- Joins a lifting cylinder's barrel to the head of a saw: it takes the lift, and keeps the barrel from turning so that its hose stays in place.
- Datum: the barrel's axis on the top face of the head's beam.
- Beam: an 8 mm steel plate with an 80.1 mm hole. Its front edge is 66 mm from the axis.
- Barrel: 76 mm above the face and 80 mm below it. The step is level with the face and pushes upwards.
- Load: 6.6 kN up. Downward load goes another way.
- The barrel must come out upwards for new seals, once its screwed top cap is off.
- Oil mist and coolant splash.
- Yearly need: 400.

Since the barrel pushes from below, a ring that lies over both its step and the beam can take the lift. It must also grip, so I slit it as a clamp.

It is turned from C45 hollow bar, 76 mm inside, 122 mm outside and 24 mm high. The outside stays 5 mm behind the beam's front edge. Three M8 screws on a 98 mm circle hold it to the plate. Each takes 6,600 / 3 = 2.2 kN, or 60 MPa before prying. The barrel's step bears on 490 mm² at 13.5 MPa.

A 4 mm slit lies midway between two of the screws. An M8 screw across it closes the ring on the barrel. A 17 mm notch sinks its head to a flat seat and lets the key in from the side. The far half of the slit is tapped.

Before any of this comes apart, the head must rest on its bottom stop with the oil's pressure let off: only the collar hangs the head on the barrel, and a raised head would drop once the plate screws are out. With the clamp loosened and the three plate screws out, the collar lifts off. Once the piston and the hose's fitting are out too, the barrel follows.

CAD program (OpenSCAD, mm):

```openscad
// Barrel collar.

$fn = 96;
eps = 0.01;

BARREL_OD = 76;
COLLAR_D = 122;
COLLAR_H = 24;
COLLAR_PCD = 98;
COLLAR_SCREW_Y = -49;
COLLAR_SEAT = 13;
COLLAR_SLIT = 4;
COLLAR_NOTCH = 17;

y = COLLAR_SCREW_Y;
z = COLLAR_H / 2;
notch = COLLAR_NOTCH / 2;

module ring() {
    rotate_extrude($fn = 360)
        polygon([
            [BARREL_OD / 2, 0],
            [COLLAR_D / 2, 0],
            [COLLAR_D / 2, COLLAR_H - 1],
            [COLLAR_D / 2 - 1, COLLAR_H],
            [BARREL_OD / 2, COLLAR_H]
        ]);
}

module rounded_rect(u0, u1, v0, v1, radius) {
    offset(r = radius) offset(delta = -radius)
        translate([u0, v0]) square([u1 - u0, v1 - v0]);
}

// A hole along x, from x0 to x1, on the axis of the clamp screw.
module screw_hole(d, x0, x1) {
    translate([x0, y, z]) rotate([0, 90, 0])
        cylinder(d = d, h = x1 - x0);
}

difference() {
    ring();

    translate([-COLLAR_SLIT / 2, -COLLAR_D, -eps])
        cube([COLLAR_SLIT, COLLAR_D, COLLAR_H + 2 * eps]);

    for (k = [0 : 2])
        rotate([0, 0, 90 + 120 * k])
            translate([COLLAR_PCD / 2, 0, -eps])
                cylinder(d = 9, h = COLLAR_H + 2 * eps);

    translate([-COLLAR_D, 0, 0]) rotate([90, 0, 90])
        linear_extrude(height = COLLAR_D - COLLAR_SEAT)
            rounded_rect(-COLLAR_D, y + notch, z - notch, z + notch, notch - 0.2);

    screw_hole(9, -COLLAR_SEAT - eps, 0);
    screw_hole(8, 0, COLLAR_D / 2);
}
```
